Two of these parts, one from above and one from below, join the rod of a balancing air cylinder to the yoke of a wafer robot's lift, so that the rod lifts the yoke but can shift at least 0.5 mm sideways in any direction. The rod has a 1/4-28 thread (6.35 mm) and a nut 4 mm thick on either side; the aluminium yoke has a 12 mm hole through a web 5 mm thick, with an 18 mm recess above the web, and at the bottom of the stroke 7.3 mm remain between the yoke's underside and the cylinder's nose. The push is 77 N, or 128 N if the full 450 kPa reaches the 285 mm² piston, and 200 pieces a year go into clean-room robots.

If the nuts clamped the yoke, any error in line would load the cylinder's seals sideways. They therefore clamp two sleeves end to end. Each body is 2.65 mm long, so the pair measures 5.3 mm in a 5 mm web and the yoke keeps 0.3 mm of float.

The body is 10.5 mm across in the 12 mm hole, which allows 0.75 mm to each side. At that offset the 16 mm flange still overlaps the hole's edge by 1.25 mm and stays clear of the 18 mm recess. The worst push gives 128 N / 88 mm² = 1.5 MPa on the aluminium. The flange is 2 mm thick; with the nut it takes 6 of the 7.3 mm below the yoke. A plain 6.5 mm bore slips over the thread.

I turn the sleeve from 303 bar, which cuts freely. Shoulder and end are cut in one chucking, because the length between them sets the float.

The part in build123d (millimetres):

```python
"""Rod sleeve. The rod's nuts clamp two of these end to end and not the yoke, so the guides put no side load on the cylinder's seals."""

from build123d import *

UP = Vector(0, 0, 1)
DOWN = Vector(0, 0, -1)
ZERO = Vector(0, 0, 0)
CUT = Mode.SUBTRACT
YOKE_WEB = 5
SLEEVE_D = 10.5
SLEEVE_BORE = 6.5
SLEEVE_FLANGE = 16
SLEEVE_T = 2
ROD_FLOAT = 0.3
SLEEVE_L = (YOKE_WEB + ROD_FLOAT) / 2


def on(point, way, x=None):
    """A place whose z points along way."""
    return Location(Plane(origin=point, x_dir=x, z_dir=way))


def rod(d, length, start=ZERO, way=UP, mode=Mode.ADD):
    with Locations(on(start, way)):
        Cylinder(d / 2, length, align=(Align.CENTER, Align.CENTER, Align.MIN), mode=mode)


def bore(d, depth, start=ZERO, way=UP):
    rod(d, depth, start, way, CUT)


def turned(*corners, mode=Mode.ADD):
    """A solid about z through the corners (diameter, z), closed to the axis at both ends."""
    with BuildSketch(Plane.XZ) as half:
        Polygon((0, corners[0][1]), *[(d / 2, z) for d, z in corners], (0, corners[-1][1]), align=None)
    revolve(half.sketch, Axis.Z, mode=mode)


def land(d, z0, z1):
    """The corners of one diameter of a turned piece."""
    return (d, z0), (d, z1)


with BuildPart() as part:
    turned(*land(SLEEVE_FLANGE, -SLEEVE_T, 0), *land(SLEEVE_D, 0, SLEEVE_L))
    bore(SLEEVE_BORE, SLEEVE_T + SLEEVE_L, DOWN * SLEEVE_T)  # 1/4-28 rod

result = part.part
```
